- Two of these hold a drone's motor pod on its arm tube, 48 mm apart.
- Datum: the tube's axis.
- Tube: phenolic laminate, 22 mm outside with a 1 mm wall; the pod is pushed onto it by hand and must then sit without play.
- Pod plates lie above and below, their inner faces 15 mm from the axis. M3 bolts pass vertically through both, 16 mm to each side.
- The pod's cover leaves a room 40 mm wide and 8.8 mm long along the tube.
- A 2 mm pin from above enters the tube at one clamp and keeps the motor upright.
- Worst load: 63 N upward on the clamp nearer the motor, which stands 36 mm beyond it with 36 N of thrust.
- Outdoors, with vibration. 360 a year.

The tube must slide in freely and then be gripped, and the plates' own bolts can do both jobs. I bore the block 22.1 mm and cut a 1 mm slit from the bore out through one side. The bolt on that side crosses the slit. Taking up 0.1 mm of diameter needs only 3.14 x 0.1 = 0.3 mm of closing, so the slit never bottoms.

The block is 30 mm high, so it also spaces the plates. It is milled from 6061 at 39.4 x 30 x 7 mm. With 7 mm of thickness, 1.9 mm remains on each side of the 3.2 mm bolt holes. The load from the thrust is light: 63 / (22 x 7) = 0.4 MPa on the tube.

The bolt across the slit presses far harder. At the 1.2 N m usual for M3 it pulls 1.2 / (0.2 x 0.003) = 2000 N. The jaws hinge at the far wall, which doubles this on the tube: 4000 / (22 x 7) = 26 MPa, or 26 x 11 / 1 = 286 MPa in the tube's wall, which would crush it. So tighten that bolt to only 0.2 N m beyond the nut's own drag. It then pulls 333 N, of which bending the jaws shut takes less than 200 N, and the wall sees at most 48 MPa.

Both ends of the bore have a 0.5 mm chamfer to lead the tube in. A 2.05 mm hole from the top takes the pin. Every clamp has it, so there is only one part to stock.

CAD program (FreeCAD, mm):

```python
"""Tube clamp. The origin is on the tube's axis; z runs along the tube and y is up."""

import FreeCAD as App
import Part
from FreeCAD import Vector

M3_CLEAR = 3.2
CHAMFER = 0.5
TUBE_D = 22
TUBE_PIN_HOLE = 2.05
POD_H = 30
BOLT_Y = 16
CLAMP_W, CLAMP_T, CLAMP_SLIT, CLAMP_BORE = 39.4, 7, 1, TUBE_D + 0.1  # slides on by hand; the pod bolts draw the slit shut by 0.3

clamp = Part.makeBox(CLAMP_W, POD_H, CLAMP_T, Vector(-CLAMP_W / 2, -POD_H / 2, -CLAMP_T / 2))
corners = [e for e in clamp.Edges if abs(e.Length - CLAMP_T) < 1e-6]
clamp = clamp.makeChamfer(CHAMFER, corners)

clamp = clamp.cut(Part.makeCylinder(CLAMP_BORE / 2, 2 * CLAMP_T, Vector(0, 0, -CLAMP_T)))
rims = [e for e in clamp.Edges if isinstance(e.Curve, Part.Circle)]
clamp = clamp.makeChamfer(CHAMFER, rims)

slit = Part.makeBox(CLAMP_W, CLAMP_SLIT, 2 * CLAMP_T, Vector(0, -CLAMP_SLIT / 2, -CLAMP_T))
clamp = clamp.cut(slit)

for x in (-BOLT_Y, BOLT_Y):
    clamp = clamp.cut(Part.makeCylinder(M3_CLEAR / 2, 2 * POD_H, Vector(x, -POD_H, 0), Vector(0, 1, 0)))
clamp = clamp.cut(Part.makeCylinder(TUBE_PIN_HOLE / 2, POD_H, Vector(0, 0, 0), Vector(0, 1, 0)))

result = clamp
Part.show(result)
```
